Users push cooling hoses into bought elbows on a vacuum pump. The elbows need something to screw into at each end of the pump's stainless water tube.

Requirements, measured along the tube's vertical axis:
- Above: tube 7.94 mm outside, 5.5 mm bore, joined for good and watertight.
- Below: an elbow with a male G1/4 thread 7 mm long. It seals on a flat face round the thread, pressed by a 16 mm hexagon.
- The tube must not twist while the elbow is tightened.
- The pump's wall is 13.8 mm from the axis, and a second such fitting stands 35.6 mm away, axis to axis.
- Length: 25 mm at most.
- Water at 5 to 30 °C, up to 4 bar and 3 l/min, with no passage under 5 mm.
- Two per pump, 800 a year.

Tightening an elbow calls for a second spanner on this piece, so I start from hexagon bar, 17.46 mm across flats. Its corners reach 10.1 mm from the axis and clear the wall by 3.7 mm. The material is 304, which brazes to the tube and resists the water.

It is sawn 18 mm long. The lower 14 mm stay hexagonal; above them a round 15 mm neck gives the braze an even wall to heat. The G1/4 thread is 9.5 mm deep, so the 7 mm male thread can't bottom before the face seals. About 2 mm of flat face remains round the thread for that seal.

At the top an 8.1 mm seat, 4 mm deep, leaves 0.08 mm a side for silver braze. A 6 mm passage joins seat and thread. It is narrower than the tube's outside, so its shoulder stops the tube, and wider than the tube's bore, so it doesn't throttle the flow.

The model, in FreeCAD:

```python
"""Water socket."""

import math

import FreeCAD as App
import Part
from FreeCAD import Vector

SOCKET_L = 18
SOCKET_AF = 17.462
SOCKET_THREAD = (13.16, 1.337, 9.5)
SOCKET_HEX, SOCKET_NECK = 14, 15  # the hexagon's length; the round neck above it
SOCKET_LAP = 4


def bore(d, depth, z=0):
    return Part.makeCylinder(d / 2, depth, Vector(0, 0, z))


def rim(d, low, high, edge=0.8):
    """A chamfered rim; it bevels the hexagon's corners at both ends."""
    return [(d / 2 - edge, low), (d / 2, low + edge), (d / 2, high - edge), (d / 2 - edge, high)]


def turned(points):
    profile = [Vector(x, 0, z) for x, z in points]
    face = Part.Face(Part.makePolygon(profile + profile[:1]))
    return face.revolve(Vector(0, 0, 0), Vector(0, 0, 1), 360)


SOCKET_BLANK = [(0, 0), *rim(SOCKET_AF + 3, 0, SOCKET_HEX, 1.7), (SOCKET_NECK / 2, SOCKET_HEX + 1),
                (SOCKET_NECK / 2, SOCKET_L - 1), (SOCKET_NECK / 2 - 1, SOCKET_L), (0, SOCKET_L)]
SOCKET_BORES = (11.8, SOCKET_THREAD[2] + 2.5), 6, 8.1  # tap drill and its depth, passage, seat of the tube

corner = SOCKET_AF / 2 / math.cos(math.pi / 6)
hexagon = [Vector(corner * math.cos(i * math.pi / 3), corner * math.sin(i * math.pi / 3), 0) for i in range(6)]
socket = Part.Face(Part.makePolygon(hexagon + hexagon[:1])).extrude(Vector(0, 0, SOCKET_L))
socket = socket.common(turned(SOCKET_BLANK))
socket = socket.cut(bore(SOCKET_THREAD[0], SOCKET_THREAD[2]))
socket = socket.cut(bore(*SOCKET_BORES[0]))
socket = socket.cut(bore(SOCKET_BORES[1], SOCKET_L))
socket = socket.cut(bore(SOCKET_BORES[2], SOCKET_LAP, SOCKET_L - SOCKET_LAP))

result = socket.removeSplitter()
Part.show(result)
```
